One of the wrist drives in a robot arm needs its input pinion, 1,000 a year. Measure from the back of the rear bearing, forward positive.

It runs in two 6004 bearings (20 × 42 × 12), at 0 to 12 and 44 to 56, with a loose spacer between their inner rings. A 20 × 40 × 7 shaft seal lies at −11 to −4. A joint hub with a 20 mm bore and a keyway for a 6 mm key covers −48 to −14.

The driven wheel has 42 teeth, module 2, 20° pressure angle, and lies at 94 to 114 with its axis 66 mm away. Another wheel, 88 mm across on that same axis, lies at 64 to 84, and the pinion's shaft must pass it.

The motor can give 30 N m, and speed reaches 6,600 rpm. The gears run in oil. The pinion goes in from the front.

With centres at 66 mm, module 2 and 42 teeth on the wheel, the pinion has 24 teeth. I make gear and shaft in one piece, so no key or clamp sits under the teeth.

The blank is turned from tempered 42CrMo4. The teeth are hobbed and induction hardened. So is the seal's track, from −12 to −3, to 55 HRC: the lip rubs there at π × 0.020 × 6,600 / 60 = 6.9 m/s and would wear a groove into steel that is only tempered. Then the shank is ground for bearings and seal.

The teeth hang 54 mm ahead of the front bearing's middle. Torque gives 30 / 0.024 = 1,250 N, or 1,330 N with the radial part. On the 20 mm journal that bends 1,330 × 54 / 785 = 91 MPa, which tempered steel carries well.

From 56 to 94 the shaft is 25 mm thick. This forms the shoulder for the front bearing and still passes the other wheel with 9.5 mm to spare. A circlip at the rear bearing's back locks the stack, so bearings and pinion go in from the front and are secured from behind. The stub ends at −44, with a key seat 20 mm long inside the joint hub.

The model, in CadQuery:

```python
"""A4 pinion."""

import math
import cadquery as cq

CLIP = (19, 1.2, 1.3)  # DIN 471 groove, ring, groove width
KEY = (6, 20, 3.5)  # DIN 6885: width, length, depth of the seat
EDGE = 0.5
K5 = 0.01
PLATE_BOSS = -528
PLATE_BACK = -540
MODULE = 2
PINION_TEETH = 24
GEAR_WIDE = 20
BACKLASH = 0.1
A4_WHEEL_X = -414
PINION_BEARING = -472
CUP_HUB = 34
CUP_FACE = PLATE_BACK - 2
CUP_KEY, STUB_END = 16, PLATE_BOSS - CUP_FACE + CUP_HUB - 4
STUB_KEY = PLATE_BOSS - CUP_FACE + CUP_KEY  # STUB_KEY and STUB_END: how far the key seat's middle and the stub's end lie behind the rear bearing


def flank(module, teeth, count=5):
    """(radius, half angle in degrees) along an involute flank of 20 degrees, from root to tip."""
    pitch, pressure = module * teeth / 2, math.radians(20)
    base, root = pitch * math.cos(pressure), pitch - 1.25 * module
    half = (math.pi * module / 2 - BACKLASH) / (2 * pitch) + math.tan(pressure) - pressure
    radii = [max(base, root) + (pitch + module - max(base, root)) * (k / (count - 1)) ** 1.5 for k in range(count)]
    return [(r, math.degrees(half - math.tan(t := math.acos(min(base / r, 1))) + t)) for r in [root] * (root < base) + radii]


def polar(r, angle):
    return r * math.cos(math.radians(angle)), r * math.sin(math.radians(angle))


def spur_teeth(teeth, low, high):
    side = flank(MODULE, teeth)
    points = [polar(r, 360 * k / teeth + way * a) for k in range(teeth) for way in (-1, 1) for r, a in side[::-way]]
    return cq.Workplane("XY", origin=(0, 0, low)).polyline(points).close().extrude(high - low)


# From the back of its rear bearing.
shaft = 20
stub = (shaft + K5) / 2
collar = 25 / 2
tip = MODULE * (PINION_TEETH + 2) / 2
shoulder = PINION_BEARING - PLATE_BOSS
front = A4_WHEEL_X - PLATE_BOSS
back = front - GEAR_WIDE

# The gear's chamfers run on past the tips; the teeth trim the blank to size.
blank = (
    cq.Workplane("XZ")
    .polyline([
        (0, -STUB_END),
        (stub - EDGE, -STUB_END),
        (stub, -STUB_END + EDGE),
        (stub, shoulder),
        (collar - EDGE, shoulder),
        (collar, shoulder + EDGE),
        (collar, back),
        (tip - EDGE, back),
        (tip + EDGE, back + 2 * EDGE),
        (tip + EDGE, front - 2 * EDGE),
        (tip - EDGE, front),
        (0, front),
    ])
    .close()
    .revolve(360, (0, 0, 0), (0, 1, 0))
)

# The circlip groove behind the rear bearing
d, _, clip_width = CLIP
clip_groove = (
    cq.Workplane("XY", origin=(0, 0, -clip_width))
    .circle(d / 2 + 4)
    .circle(d / 2)
    .extrude(clip_width)
)

# The key lies along the shaft, on its +X side.
width, length, depth = KEY
key_face = cq.Plane(origin=(shaft / 2 - depth, 0, -STUB_KEY), xDir=(0, 0, 1), normal=(1, 0, 0))
key = cq.Workplane(key_face).slot2D(length, width).extrude(width)

result = (
    blank
    .intersect(spur_teeth(PINION_TEETH, -STUB_END - 1, front + 1))
    .cut(clip_groove)
    .cut(key)
)
```
